- Carries one gripping tip of a robot gripper that spreads inside steel frames. Datum: the drive pinion's axis (x, forward); y sideways, z up; mm.
- Slides 56.5 downward on a rail carriage: face x = 12, centre z = -52.5, M5 threads on 36 (z) x 32 (y).
- Its rack, 16 thick, seats at x = -8: M5 screws at y = -29, z = -26 and -53. Another rack passes at y = 29. The pinion's hub, 26 across, reaches back to x = -9, and its teeth, 39 across, from there to x = -24.
- The body leaves y = -43 to 49 free and ends at z = -148.
- The tip seats at y = 56, x = 104, z = -335: two M4 screws 12 apart across the push, 4.5 back from that point along it. It pushes down, 10.5 degrees forward, with 305 N, 21 beyond its seat.
- Rubber pad 130 x 98 on the front, near x = 124, z = -409.
- Rubber buffer with M8 stud at the back, near x = 65, z = -305, y = -38.
- Keep it light. 400 a year.

The tip lies 92 mm forward of the carriage's face, so the jaw leans forward as it goes down. A cranked hollow shape like this is simple to cast in sand and wasteful to mill, hence A356 on a core, with walls of 4 to 5 mm. Three 26 mm holes hold the core.

The slanting push passes 66 mm in front of the solid tongue's root and loads it with 305 x 0.98 x 0.066 = 20 N m. It also acts 56 + 21 = 77 mm to the side, which adds 305 x 0.98 x 0.077 = 23 N m across the tongue's width. At 76 mm wide and 19 mm thick where it is relieved, that is 20,000 / 4,570 + 23,000 / 18,300 = 5.6 MPa, so the tongue is sized by its screws and stiffness.

Below the tip the box runs on to z = -482, which gives the long rubber pad a milled face over its whole length. Across, that face is 87 mm wide: the pad's outer 6 mm on each side lie over the cast draft, up to 0.13 mm lower, which the glue fills. Bosses inside thicken the wall for the tip's M4 threads and for the buffer's M8 stud. The tongue's rear face is cut 1 mm lower on one side, to let the other rack slide by.

CAD program (CadQuery, mm):

```python
"""Lower jaw."""

import math
import cadquery as cq

PITCH = {5: 0.8}
CLEAR = {5: 5.5}
TURNS = {"+X": (0, 90, 0), "-X": (0, -90, 0), "+Y": (-90, 0, 0), "+Z": (0, 0, 0)}


def facing(way, x=0, y=0, z=0):
    """A place at x, y, z whose own z points that way."""
    return cq.Location((x, y, z), TURNS[way])


def at(place):
    """A workplane on a place."""
    return cq.Workplane(cq.Plane(place))


BODY_W = 110
BODY_H = 296
BODY_FRONT = 54
DECK_T = 12  # the plate that carries rails and actuator
DECK_X = BODY_FRONT - DECK_T
RAIL_SPAN = (14, 148)
CARRIAGE_Z = 52.5
CARRIAGE_H = 30
TONGUE_X, TONGUE_W = (DECK_X - CARRIAGE_H - 20, DECK_X - CARRIAGE_H), 76
JAW_ROOT, JAW_WALL = BODY_H / 2 + 2, 4
LOWER_JAW = [(-14, -JAW_ROOT), (96, -365), (40, -464), (78, -482), (162, -349), (70, -JAW_ROOT)]
JAW_CORE_HOLES = [(52, -200), (88, -275), (84, -430)]
PAD_L = 130
PAD_AT = 0.55
PAD_RUN_OUT = 32  # of the machined face, past each end of a pad
BUFFER_D, BUFFER_SHARE, BUFFER_Y = 16, 0.72, -38  # a rubber buffer on the back of the lower jaw
TIP_PADS, TIP_PAD_D, TIP_PAD_Y, TIP_WALL = {1: (-50, 436), -1: (104, -335)}, 34, BODY_W / 2 + 1, 11
TIP_HEEL = 12
TIP_SCREWS = [(0, 6), (0, -6)]
GRIP_MODULE, GRIP_TEETH, GRIP_TURN = 1.5, 24, 180
GRIP_R = GRIP_MODULE * GRIP_TEETH / 2
GRIP_STROKE = math.radians(GRIP_TURN) * GRIP_R
RACK_SCREWS = (26, 53)
RACK_SCREW_Y = GRIP_R + 11


def bore(place, d, depth, above=0, points=((0, 0),)):
    """Plain holes, down from points on a place."""
    top = at(place * cq.Location((0, 0, above)))
    return top.pushPoints(list(points)).circle(d / 2).extrude(-(depth + above))


def stock(place):
    """The stock that stands above a place."""
    return at(place).box(1200, 1200, 1200, centered=(True, True, False))


def outline(points, r, y):
    """A polygon in x and z with rounded corners."""
    wire = cq.Wire.makePolygon([cq.Vector(x, y, z) for x, z in points], close=True)
    return wire.fillet2D(r, wire.Vertices())


def rectangle(a, b, x=0, y=0):
    return [(x - a / 2, y - b / 2), (x + a / 2, y - b / 2), (x + a / 2, y + b / 2), (x - a / 2, y + b / 2)]


def inset(points, d):
    """The polygon with each side moved in by d."""
    turn = math.copysign(1, sum(a[0] * b[1] - a[1] * b[0] for a, b in zip(points, [*points[1:], points[0]])))
    moved = []
    for a, b, c in zip([points[-1], *points], points, [*points[1:], points[0]]):
        u = (cq.Vector(*b) - cq.Vector(*a)).normalized()
        v = (cq.Vector(*c) - cq.Vector(*b)).normalized()
        k = turn * d / (1 + u.dot(v))
        moved.append((b[0] - (u.y + v.y) * k, b[1] + (u.x + v.x) * k))
    return moved


def drafted(points, r, levels):
    """A prism with draft: the outline at each (level, inset), joined by straight flanks; levels run toward -y."""
    wires = [outline(inset(points, d), r, -level) for level, d in levels]
    return cq.Workplane(obj=cq.Solid.makeLoft(wires, True))


def spun(place, points):
    """A profile of (radius, height) turned about the z axis of a place."""
    upright = at(place * cq.Location((0, 0, 0), (90, 0, 0)))
    return upright.polyline(points).close().revolve(360, (0, 0, 0), (0, 1, 0))


def on_jaw(a, b, share):
    """A place on a jaw's face from corner a to corner b, a millimetre under the cast skin, looking out."""
    position = (a[0] + (b[0] - a[0]) * share, 0, a[1] + (b[1] - a[1]) * share)
    tilt = math.degrees(math.atan2(b[1] - a[1], a[0] - b[0]))
    return cq.Location(position, (0, tilt, 0)) * cq.Location((0, 0, -1))


TONGUE_END = JAW_ROOT - 6
JAW_FACE = on_jaw(*LOWER_JAW[3:5], PAD_AT)
BUFFER_AT = on_jaw(*LOWER_JAW[:2], BUFFER_SHARE) * cq.Location((0, BUFFER_Y, -1.5))
TIP_PAD = facing("+Y", TIP_PADS[-1][0], TIP_PAD_Y, TIP_PADS[-1][1])


def tip_place():
    """A tip stands along its own x, and its vee looks straight away from the other's at half stroke."""
    (x, z), (other_x, other_z) = TIP_PADS[-1], TIP_PADS[1]
    plane = cq.Plane((x, TIP_PAD_Y, z), (0, 1, 0), (x - other_x, 0, z - other_z - GRIP_STROKE))
    return cq.Location(plane) * cq.Location((0, 0, -TIP_HEEL))


def jaw_casting():
    half = BODY_W / 2
    low, high = RAIL_SPAN[0] - 2, JAW_ROOT + 4
    tongue = rectangle(TONGUE_X[1] - TONGUE_X[0] + 4, high - low, sum(TONGUE_X) / 2, -(low + high) / 2)
    return (
        drafted(LOWER_JAW, 5, [(-half, 4), (3 - half, 1.2), (0, 0), (half - 3, 1.2), (half, 4)])
        .union(spun(TIP_PAD, [(0, -3), (TIP_PAD_D / 2 + 0.5, -3), (TIP_PAD_D / 2, 2), (0, 2)]))
        .union(drafted(tongue, 2, [(-TONGUE_W / 2, 0.7), (0, 0), (TONGUE_W / 2, 0.7)]))
    )


def jaw_core():
    half = BODY_W / 2 - JAW_WALL
    core = (
        drafted(inset(LOWER_JAW, JAW_WALL + 1.2), 4, [(-half, 2), (2 - half, 0), (half - 2, 0), (half, 2)])
        .cut(stock(facing("+Z", z=-JAW_ROOT - 12)))
        .cut(spun(TIP_PAD, [(0, 0), (17, 0), (14, -TIP_WALL), (0, -TIP_WALL)]))
    )
    for x, z in JAW_CORE_HOLES:
        core = core.union(spun(facing("+Y", x, half, z), [(0, -2), (13, -2), (13, JAW_WALL), (12, 25), (0, 25)]))
    return core.cut(spun(BUFFER_AT, [(0, 0), (12, 0), (9, -10), (0, -10)]))


part = (
    jaw_casting()
    .cut(jaw_core())
    .cut(stock(facing("+Z", z=-RAIL_SPAN[0])))
    .cut(stock(TIP_PAD))
    .cut(bore(tip_place() * facing("+X", z=7.5), 4, TIP_WALL + 1, points=TIP_SCREWS))
)

# The faces for the carriage and for the rack
for way, x in (("+X", TONGUE_X[1]), ("-X", TONGUE_X[0])):
    face = at(facing(way, x, 0, -TONGUE_END / 2))
    part = part.cut(face.box(TONGUE_END, BODY_W, 3, centered=(True, True, False)))

# Room for the other jaw's rack to slide by
rack_relief = (
    at(facing("-X", TONGUE_X[0] + 1))
    .center(-TONGUE_END / 2, 30)
    .rect(TONGUE_END, 44)
    .extrude(3)
    .edges("|X")
    .fillet(11)
)
part = part.cut(rack_relief)

carriage_face = facing("-X", TONGUE_X[0] + 6, 0, -CARRIAGE_Z)
carriage_screws = rectangle(36, 32)
part = part.cut(bore(carriage_face, 9.5, 0, 6, carriage_screws))
part = part.cut(bore(carriage_face, CLEAR[5], 14, points=carriage_screws))

# Threads at their major diameter, with three more pitches of tap drill below
rack_face = facing("-X", TONGUE_X[0])
rack_screws = [(-z, -RACK_SCREW_Y) for z in RACK_SCREWS]
part = part.cut(bore(rack_face, 5, 12, points=rack_screws))
part = part.cut(bore(rack_face, round(5 - PITCH[5] + 0.01, 1), 12 + 3 * PITCH[5], points=rack_screws))

part = part.cut(at(JAW_FACE).box(PAD_L + 2 * PAD_RUN_OUT, BODY_W + 10, 3, centered=(True, True, False)))
part = part.cut(bore(BUFFER_AT, BUFFER_D + 2, 0, 3))
part = part.cut(bore(BUFFER_AT, 8, 11))

result = part
```
